Job: the lower half of a tube clamp that holds a drone's motor plate on its arm. All lift from the motor reaches the arm through two of these.

- Seats from below on a carbon tube, 16 mm outside and 14 mm inside.
- The upper half is already there: its faces end 0.25 mm above the tube's axis. A gap must remain between the halves when tight.
- Two M3 × 20 screws come down, 11 mm to each side of the axis. Their tips reach 8 mm below it.
- Nothing loose that could fall off in a field repair.
- Up to 9 N of lift pulls the strap against the tube, with 7 N sideways.
- Width across the tube at most 30 mm, length along it at most 8 mm.
- It vibrates, and is used outdoors.

We need 4,000 a year.

Loose nuts are ruled out, so the strap itself carries the threads. It is milled from 6061-T6, 5.5 mm along the tube, and tapped M3 at 22 mm pitch. It is then anodised, since bare aluminium corrodes against carbon in the wet.

The ears run from 0.25 to 6.5 mm below the axis. That gives 6.25 mm of thread, about two screw diameters, and the 20 mm screw passes right through it. The 0.25 mm set-back, with the same on the upper half, leaves a 0.5 mm slit to tighten into.

Under the tube the strap follows a 10.5 mm radius round the bore's 8 mm radius, a wall of 2.5 mm. A 2.5 mm fillet joins this belly to each ear, where the pull of the screws turns into the band. At 28 mm wide, the ears leave 1.5 mm outside each thread. The lift of 9 N is small beside the screws' clamping force. Vibration could still work the screws loose in plain threads, so they go in with thread lock, fresh after each repair.

The part in FreeCAD (millimetres):

```python
"""Clamp strap."""

import math

import FreeCAD as App
import Part
from FreeCAD import Vector

M3 = 3
TUBE_D = 16
CLAMP_W = 5.5
CLAMP_SPAN = 28
CLAMP_PITCH = 22
CLAMP_H = 10.5
CLAMP_EAR = 6.5
CLAMP_SLIT = 0.5
SIDES = (1, -1)

CORNER_R = 0.5
FILLET_R = 2.5


def point(y, z):
    return Vector(-CLAMP_W / 2, y, z)


top = -CLAMP_SLIT / 2
end = CLAMP_SPAN / 2
bore_y = math.sqrt((TUBE_D / 2) ** 2 - top**2)

# Centre of the fillet between ear and round, and its end on the round
fillet_z = -CLAMP_EAR - FILLET_R
fillet_y = math.sqrt((CLAMP_H + FILLET_R) ** 2 - fillet_z**2)
round_y = fillet_y * CLAMP_H / (CLAMP_H + FILLET_R)
round_z = fillet_z * CLAMP_H / (CLAMP_H + FILLET_R)
fillet_mid = (math.atan2(-fillet_z, -fillet_y) + math.pi / 2) / 2

corner_mid = CORNER_R * (1 - math.sqrt(0.5))


def ear(side):
    """Edges of one ear, from the bore to the round."""
    return [
        Part.LineSegment(point(side * bore_y, top), point(side * end, top)).toShape(),
        Part.LineSegment(point(side * end, top), point(side * end, -CLAMP_EAR + CORNER_R)).toShape(),
        Part.Arc(
            point(side * end, -CLAMP_EAR + CORNER_R),
            point(side * (end - corner_mid), -CLAMP_EAR + corner_mid),
            point(side * (end - CORNER_R), -CLAMP_EAR),
        ).toShape(),
        Part.LineSegment(
            point(side * (end - CORNER_R), -CLAMP_EAR), point(side * fillet_y, -CLAMP_EAR)
        ).toShape(),
        Part.Arc(
            point(side * fillet_y, -CLAMP_EAR),
            point(
                side * (fillet_y + FILLET_R * math.cos(fillet_mid)),
                fillet_z + FILLET_R * math.sin(fillet_mid),
            ),
            point(side * round_y, round_z),
        ).toShape(),
    ]


bore = Part.Arc(point(-bore_y, top), point(0, -TUBE_D / 2), point(bore_y, top)).toShape()
bottom = Part.Arc(
    point(round_y, round_z), point(0, -CLAMP_H), point(-round_y, round_z)
).toShape()
outline = Part.Wire([bore] + ear(1) + [bottom] + ear(-1)[::-1])

strap = Part.Face(outline).extrude(Vector(CLAMP_W, 0, 0))
for side in SIDES:
    strap = strap.cut(
        Part.makeCylinder(M3 / 2, 2 * CLAMP_H, Vector(0, side * CLAMP_PITCH / 2, -CLAMP_H))
    )

result = strap
Part.show(result)
```
